- Sloping top of a guard over an engine's fan drive. The guard is built as two mirrored halves that meet on the set's centreline and come off sideways.
- The fan draws its cooling air, an estimated 10 m³/s in all, in through the guard's panels.
- In the plane of the slope, which falls at 30°, the upper edge meets the fan guard. The lower edge meets the belt guard's back sheet, 278 mm further down.
- The guard's side sheet, 2 mm thick, ends under the roof. Its inner face is 388 mm from the centreline at the upper edge and 425 mm at the lower one.
- No opening may be wider than 12 mm. The nearest fan blade passes about 120 mm away.
- No load but handling.
- One for each half, 800 a year.

The roof must keep hands out and let air in, so most of it is slots.

It is a flat trapezium of 2 mm DC01, laser cut, welded to its half of the guard and powder coated with it. Its slots are 9 mm wide, inside the 12 mm limit, and 48 mm long. Long slots waste less sheet on bridges: only 4 mm is left between their ends and 5 mm between rows. The 126 slots open 126 × 48 × 9 = 54,000 mm², nearly half the plate. A closed rim of at least 15 mm stays round them for the welds.

The outer edge reaches 4 mm past the side sheet's inner face, so it covers that sheet and leaves a small ledge for the weld. The inner edge stops 1 mm short of the centreline, so the two halves do not jam.

Without folds or countersinks the plate has no hand, and it is simply turned over for the other half.

The part in build123d (millimetres):

```python
"""Belt guard roof. Flat; x runs down the slope."""

import math
from build123d import *

X, Y, Z = Vector(1, 0, 0), Vector(0, 1, 0), Vector(0, 0, 1)
CUT = Mode.SUBTRACT
SHEET_T = 2
SHROUD_Z = 587
GUARD_X, GUARD_Z, BELT_GUARD_X, BELT_GUARD_Y = (-140, -18), (-617, SHROUD_Z), 223, 470
GUARD_KNEE, GUARD_LEAN, GUARD_SLOPE = 280, 15, 30
SLOT_W = 9
SLOT_PITCH = (26, 14)
LONG_SLOT_L, LONG_SLOT_PITCH = 48, 52  # in the guards' backs, roofs and floors; with the sides they open 1.1 m2 to the fan
AXES = {"X": X, "Y": Y, "Z": Z}


def spot(axis, u, v, along):
    """A point from its place along an axis and the two other coordinates, in the order x, y, z."""
    return Vector(*{"X": (along, u, v), "Y": (u, along, v), "Z": (u, v, along)}[axis])


def bent_line(points, radii, closed=False):
    """Straights through the points, with an arc of the given radius in each corner."""
    points, corners, edges = [Vector(p) for p in points], [], []
    for k, (p, r) in enumerate(zip(points, radii)):
        if r and (closed or 0 < k < len(points) - 1):
            a, b = (points[k - 1] - p).normalized(), (points[(k + 1) % len(points)] - p).normalized()
            half = math.acos(a.dot(b)) / 2
            corners.append((p + a * (r / math.tan(half)), p + (a + b).normalized() * (r / math.sin(half) - r), p + b * (r / math.tan(half))))
        else:
            corners.append((p,))
    for corner, following in zip(corners, corners[1:] + [corners[0] if closed else None]):
        if len(corner) == 3:
            edges.append(Edge.make_three_point_arc(*corner))
        if following and (following[0] - corner[-1]).length > 1e-6:
            edges.append(Edge.make_line(corner[-1], following[0]))
    return Wire(edges)


def sketch(axis, outline, along):
    """A face square to the axis; each corner is (u, v) or (u, v, radius)."""
    return Face(bent_line([spot(axis, *c[:2], along) for c in outline], [c[2] if len(c) > 2 else 0 for c in outline], True))


def oblong(u0, u1, v0, v1, r=0):
    return [(u0, v0, r), (u1, v0, r), (u1, v1, r), (u0, v1, r)]


def centred(u, v, w, h, r=0):
    return oblong(u - w / 2, u + w / 2, v - h / 2, v + h / 2, r)


def prisms(axis, outlines, start, end, mode=Mode.ADD):
    extrude([sketch(axis, o, min(start, end)) for o in outlines], abs(end - start), AXES[axis], mode=mode)


def prism(axis, outline, start, end, mode=Mode.ADD):
    prisms(axis, [outline], start, end, mode)


def long_slots(us, vs):
    """The outlines of a field of long slots in straight rows, centred between its edges."""
    columns, rows = int((us[1] - us[0] - LONG_SLOT_L) // LONG_SLOT_PITCH), int((vs[1] - vs[0] - SLOT_W) // SLOT_PITCH[1])
    return [centred(sum(us) / 2 + LONG_SLOT_PITCH * (column - columns / 2), sum(vs) / 2 + SLOT_PITCH[1] * (row - rows / 2), LONG_SLOT_L, SLOT_W)
            for row in range(rows + 1) for column in range(columns + 1)]


def perforated(fields, t):
    """Punches fields of slots; each field is (place, axis, outlines, face), and the sheet runs t along the axis from that face."""
    blanks, panels = [], []
    for place, axis, outlines, face in fields:
        rows = {}
        for (u0, v, _), (u1, _, _), *_ in outlines:
            rows.setdefault(v, []).extend((u0, u1))
        left, low, high = min(min(us) for us in rows.values()) - 1, min(rows) - 1, max(rows) + SLOT_W + 1
        right = max(max(us) for us in rows.values())
        shoulder = max(v for v, us in rows.items() if max(us) >= right - SLOT_PITCH[0] / 2) + SLOT_W + 1
        steps = [(max(max(rows[w]) for w in rows if w >= v) + 1, v + k) for v in sorted(rows) if v > shoulder for k in (SLOT_W + 1 - SLOT_PITCH[1], SLOT_W + 1)]
        edge = sketch(axis, list(dict.fromkeys([(left, low), (right + 1, low), (right + 1, shoulder), *steps, (left, high)])), face)
        mesh = Face(edge.outer_wire(), [Wire.make_polygon([spot(axis, u, v, face) for u, v, _ in o]) for o in outlines])
        blanks.append(place * Solid.extrude(edge, AXES[axis] * t))
        panels.append(place * Solid.extrude(mesh, AXES[axis] * t))
    add(blanks, mode=CUT)
    add(panels)


def lean_y(z):
    """The inner face of the belt guard's near side, which leans in above its knee."""
    return (z - GUARD_KNEE) * math.tan(math.radians(GUARD_LEAN)) - BELT_GUARD_Y


def roof_z(x):
    """The underside of the belt guard's sloping roof."""
    return GUARD_Z[1] - (x - GUARD_X[1]) * math.tan(math.radians(GUARD_SLOPE))


ACROSS = Rot(0, 0, -90)  # for slots along y: u is -y, and v is x

run = (BELT_GUARD_X - GUARD_X[1]) / math.cos(math.radians(GUARD_SLOPE))
with BuildPart() as plate:
    prism("Z", [(0, -1), (0, lean_y(GUARD_Z[1]) - 4), (run, lean_y(roof_z(BELT_GUARD_X)) - 4), (run, -1)], 0, SHEET_T)
    perforated([(ACROSS, "Z", long_slots((14, 380), (14, run - 14)), 0)], SHEET_T)

result = plate.part
```
